Connects a robot's forearm tube to the first wrist joint. Datum: the joint's shoulder, plus toward the forearm.

- Joint: spigot 79.9 mm in diameter and 12 mm long. At +7.15 mm it has ten radial M3 threads (±22, ±54, ±86, ±118, ±150°) and two 3 mm pin holes (±102°).
- Screw cover: a rubber band on a 91 mm seat, from +3.3 to +11 mm.
- Trim ring: 93.1 mm bore, 3.3 mm wide, bonded on at the datum end.
- Forearm tube: 74 mm outside, bored to 69 mm for 36 mm. Its end may lie between +15 and +30 mm. A 4 mm pin goes in 17.5 mm from that end, at 0°.
- A cable passes through the middle.
- Load: 170 N m, as twist or bending, from a knock on the tool and the weight beyond this part.
- 300 a year.

A cup at one end, a plug at the other and a cone between them: all of it round, so it is turned from 6061-T6.

The cup is bored 80 mm and 12.5 mm deep, so the joint's shoulder seats on the rim before the spigot touches the floor. Under the band's groove its wall is 5.5 mm. At 170 N m each of the two pins carries about 2.1 kN and presses on that wall with some 130 MPa.

From 93 mm the outside tapers to the tube's 74 mm between +14 and +23 mm. The plug is 68.8 mm across, which leaves a 0.1 mm glue film, and 35 mm long. Twist shears the bond with only 0.7 MPa. The plug's wall is 3.9 mm, and bending puts 14 MPa on it.

The inside is bored 61 mm and opens to the cup by a cone, so the cable meets no sharp step.

CAD program (CadQuery, mm):

```python
"""Wrist collar."""

from math import dist
import cadquery as cq

LEAD = 0.5  # lead-in chamfer
SEAM_ANGLES = [side * a for a in (22, 54, 86, 118, 150) for side in (1, -1)]  # five a side: they fit one way only
WHOLE_LIP = 86  # the lip below this screw's head stays whole
SEAM_SINK = 0.1
SEAM_GAP = 0.3
BAND_GROOVE = 1
CLEAR = {3: 3.4, 4: 4.5, 5: 5.5, 6: 6.6, 8: 9}
SUNK_HEAD = 2.24  # ISO 10642, times the thread

# J4, J5, J6
radius = 48
seam, bright = 11, 3.3
spigot_r, spigot = 40, 12
seam_screw = (3, 10)
seam_pin, pin_angles = (3, 10), (102, -102)

flange_r = radius - 1.5
band_r = flange_r - BAND_GROOVE
screw_z = (bright + seam) / 2
cup_depth = spigot + 0.5

FORE_R = 37
TUBE_WALL, COLLAR_PLUG, PLUG_WALL, TUBE_BOND = 3, 35, 3.5, 0.1
TUBE_SKIM, TUBE_PIN, TUBE_PIN_AT = 0.5, (4, 8), 17.5  # each end is turned true, and clocked on its far side by a solid grooved pin, which goes in wet with the epoxy and shuts its hole
WRIST_COLLAR = (14, 23)


def radial(radius, angle, z):
    """A place on a cylinder, its z pointing outward."""
    return (
        cq.Location((0, 0, 0), (0, 0, 1), angle)
        * cq.Location((radius, 0, z))
        * cq.Location((0, 0, 0), (0, 1, 0), 90)
    )


def broken(profile):
    """A closed profile of (r, z) corners; a third number is that corner's chamfer."""
    points = []
    for k, (r, z, *chamfer_size) in enumerate(profile):
        for other in (profile[k - 1], profile[(k + 1) % len(profile)]) if chamfer_size else ():
            share = chamfer_size[0] / dist((r, z), other[:2])
            points.append((r + (other[0] - r) * share, z + (other[1] - z) * share))
        if not chamfer_size:
            points.append((r, z))
    return points


def turned(profile, plane="XZ"):
    return cq.Workplane(plane).polyline(broken(profile)).close().revolve(360, (0, 0, 0), (0, 1, 0))


def sleeve(inner, outer, low, high):
    return [(inner, low), (outer, low), (outer, high), (inner, high)]


def bore(diameter, depth):
    """A plain hole from z = 0 down."""
    return cq.Workplane("XY").circle(diameter / 2).extrude(-depth)


def countersunk(thread, depth, sink=0):
    """A clearance hole for an ISO 10642 screw whose head lies sink below z = 0."""
    rim, hole = SUNK_HEAD * thread / 2 + sink, CLEAR[thread] / 2
    return turned([(0, -depth), (hole, -depth), (hole, hole - rim), (rim + 2, 2), (0, 2)], "YZ")


def band_seat(part, z):
    """The band's groove, and the holes of screws and pins that it covers."""
    part = part.cut(turned(sleeve(band_r, radius, z + bright, z + seam)))
    screw_hole = countersunk(seam_screw[0], band_r - spigot_r + 1, SEAM_SINK).val()
    above_lip = cq.Workplane("XY", origin=(0, 0, z + bright + SEAM_GAP)).box(
        4 * radius, 4 * radius, seam, centered=(True, True, False)
    )
    for a in SEAM_ANGLES:
        hole = cq.Workplane(obj=screw_hole.moved(radial(band_r, a, z + screw_z)))
        if a == WHOLE_LIP:
            hole = hole.intersect(above_lip)
        part = part.cut(hole)
    pin_hole = bore(seam_pin[0], band_r - spigot_r + 1).val()
    for a in pin_angles:
        part = part.cut(cq.Workplane(obj=pin_hole.moved(radial(band_r, a, z + screw_z))))
    return part


def collar_profile(tube_r, cone):
    plug, end = tube_r - TUBE_WALL + TUBE_SKIM - TUBE_BOND, cone[1] + COLLAR_PLUG
    inner = tube_r - TUBE_WALL - PLUG_WALL
    return [(spigot_r, 0, LEAD), (flange_r, 0, LEAD), (flange_r, cone[0]), (tube_r, cone[1]), (plug, cone[1]), (plug, end, 2 * LEAD),
            (inner, end, LEAD), (inner, cone[1] - 4), (spigot_r - PLUG_WALL, cup_depth), (spigot_r, cup_depth)]


WRIST_COLLAR_PIN = radial(FORE_R, 0, WRIST_COLLAR[1] + TUBE_PIN_AT)

part = turned(collar_profile(FORE_R, WRIST_COLLAR))
part = band_seat(part, 0)
part = part.cut(cq.Workplane(obj=bore(*TUBE_PIN).val().moved(WRIST_COLLAR_PIN)))

result = part
```
